- Carries the power receptacle on top of a servo motor and shelters the leads under it.
- Datum: the receptacle's axis, on the housing's flat top face, which is 46 mm wide and ends at y = 23 mm. y runs to the rear.
- Receptacle: 41.3 mm square flange, 31.7 mm barrel. Solder cups reach 11 mm below the flange. Four M3 screws, 31.8 mm apart in a square, go through it and this part into the housing.
- Leads: four, 2 mm thick, bend radius 6.2 mm. Three come up from inside the motor through a window in the housing, 22 mm wide, from y = 3 to 16 mm; the fourth is the earth lead. Their slack is looped round a point at y = -18.7 mm, with a radius of up to 9 mm.
- An M4 earth screw stands at y = -1 mm, 13.2 mm to one side.
- Both joints get 1.5 mm rubber gaskets, to be squeezed by a fifth. Both must also conduct to earth: the housing, this part and the receptacle are painted, but their joint faces stay bare.
- Coolant splash, IP65.
- The flange's underside may sit up to 24 mm above the housing. 6,000 a year.

What is needed is a small metal box, open below, that seals and conducts at both ends. A die casting in A380 gives that with little machining: the rim is faced and four holes are drilled.

The box is 22 mm high. With the gasket, that leaves about 12 mm under the solder cups, enough for a lead to turn upward. It reaches 35 mm forward of the receptacle's axis but only 22 mm behind it, because the lead loops lie in front. The front is bowed and leans back, and the walls are 3.2 mm.

A rim 1.2 mm wide stands on the housing round the lower gasket, and four bosses stand through the upper one. Both are 1.2 mm high, so a 1.5 mm gasket is squeezed by 20% and then metal meets metal. That fixes the squeeze and makes the earth path. The screws run down through pads that are joined to the side walls, which carry the clamping force down to the rim.

CAD program (CadQuery, mm):

```python
"""Connector block."""

import math

import cadquery as cq

STOCK = 0.5  # on machined faces of die castings
CAST_R = 0.5  # in their inside corners
CLEAR = {3: 3.4, 5: 5.5}  # clearance holes, ISO 273
GASKET_GAP = 1.2
STOP_D = 5.2
SHELL_FLANGE_R = 4
SHELL_HOLES = 31.8
BARREL_HOLE = 33
BLOCK_H = 22
BLOCK_WALL = 3.2
BLOCK_FOOT = (21.3, -33, -35, 22)
BLOCK_TOP = (20.6, -27.5, -29.5, 21)
BLOCK_PAD, BLOCK_RIM = 8, 1.2  # round each screw; the rim that stands on the housing round the gasket
BLOCK_SEAT = [foot + (top - foot) * (STOCK + GASKET_GAP) / (STOCK + BLOCK_H) for foot, top in zip(BLOCK_FOOT, BLOCK_TOP)]  # at the floor of the rebate


def inside_corners(edge):
    """The sharp hollow edges of a casting, which the die rounds."""
    c = edge.Center()
    if abs(c.z - (BLOCK_H - BLOCK_WALL)) < 0.01:  # round the ceiling
        return True
    if abs(c.z - BLOCK_H) < 0.01:  # at the foot of each stop
        return len(edge.Vertices()) == 1
    # where the pads run into the side and rear walls
    side = (BLOCK_FOOT[0] + BLOCK_TOP[0]) / 2 - BLOCK_WALL
    rear = (BLOCK_FOOT[3] + BLOCK_TOP[3]) / 2 - BLOCK_WALL
    on_side = abs(abs(c.x) - side) < 0.3 and c.y > -22
    return 5 < c.z < 15 and (on_side or abs(c.y - rear) < 0.3)


SHELL_SCREWS = [(a * SHELL_HOLES / 2, b * SHELL_HOLES / 2) for a, b in ((1, 1), (-1, 1), (-1, -1), (1, -1))]


def block_plan(plan, z, inset=0):
    half, corner, bow, back = plan[0] - inset, plan[1] + inset, plan[2] + inset, plan[3] - inset
    sketch = (
        cq.Sketch()
        .segment((half, corner), (half, back))
        .segment((half, back), (-half, back))
        .segment((-half, back), (-half, corner))
        .arc((-half, corner), (0, bow), (half, corner))
        .assemble()
        .vertices(">Y")
        .fillet(max(SHELL_FLANGE_R - inset, 1))
        .reset()
        .vertices("<Y")
        .fillet(1.5)
        .reset()
    )
    return sketch.moved(cq.Location(cq.Vector(0, 0, z)))


def block_pads(roof, low, taper):
    draft = (roof - low) * math.tan(math.radians(taper))
    top = cq.Sketch().rect(BLOCK_PAD, BLOCK_PAD).vertices().fillet(3).reset()
    foot = cq.Sketch().rect(BLOCK_PAD - 2 * draft, BLOCK_PAD - 2 * draft).vertices().fillet(3 - draft).reset()
    pad = (
        cq.Workplane("XY")
        .placeSketch(top.moved(cq.Location(cq.Vector(0, 0, roof))), foot.moved(cq.Location(cq.Vector(0, 0, low))))
        .loft()
    )
    return cq.Workplane("XY").pushPoints(SHELL_SCREWS).eachpoint(pad.val())


def receptacle_stops(z):
    """Four bosses that pass through a receptacle's gasket, so that its screws clamp metal."""
    stop = cq.Solid.makeCone(STOP_D / 2 + 0.05, STOP_D / 2 - 0.05, GASKET_GAP, cq.Vector(0, 0, z))
    return cq.Workplane("XY").pushPoints(SHELL_SCREWS).eachpoint(stop)


def connector_block_casting():
    roof, low = BLOCK_H - BLOCK_WALL, -STOCK
    cavity = (
        cq.Workplane("XY")
        .placeSketch(block_plan(BLOCK_FOOT, low, BLOCK_WALL), block_plan(BLOCK_TOP, roof, BLOCK_WALL))
        .loft()
    )
    barrel = cq.Solid.makeCone(BARREL_HOLE / 2 + 0.3, BARREL_HOLE / 2, BLOCK_WALL, cq.Vector(0, 0, roof))
    rebate = (
        cq.Workplane("XY")
        .placeSketch(block_plan(BLOCK_SEAT, low, BLOCK_RIM - 0.08), block_plan(BLOCK_SEAT, GASKET_GAP, BLOCK_RIM))
        .loft()
    )
    return (
        cq.Workplane("XY")
        .placeSketch(block_plan(BLOCK_FOOT, low), block_plan(BLOCK_TOP, BLOCK_H))
        .loft()
        .faces(">Z")
        .edges()
        .fillet(0.6)
        .cut(cavity)
        .union(block_pads(roof, low, 2.1))
        .union(receptacle_stops(BLOCK_H))
        .edges()
        .filter(inside_corners)
        .fillet(CAST_R)
        .cut(barrel)
        .cut(rebate)
    )


machined = cq.Workplane("XY", origin=(0, 0, -2 * STOCK)).box(60, 80, 2 * STOCK, centered=(True, True, False))
holes = cq.Workplane("XY").pushPoints(SHELL_SCREWS).circle(CLEAR[3] / 2).extrude(BLOCK_H + 2 * GASKET_GAP)

result = connector_block_casting().cut(machined).cut(holes)
```
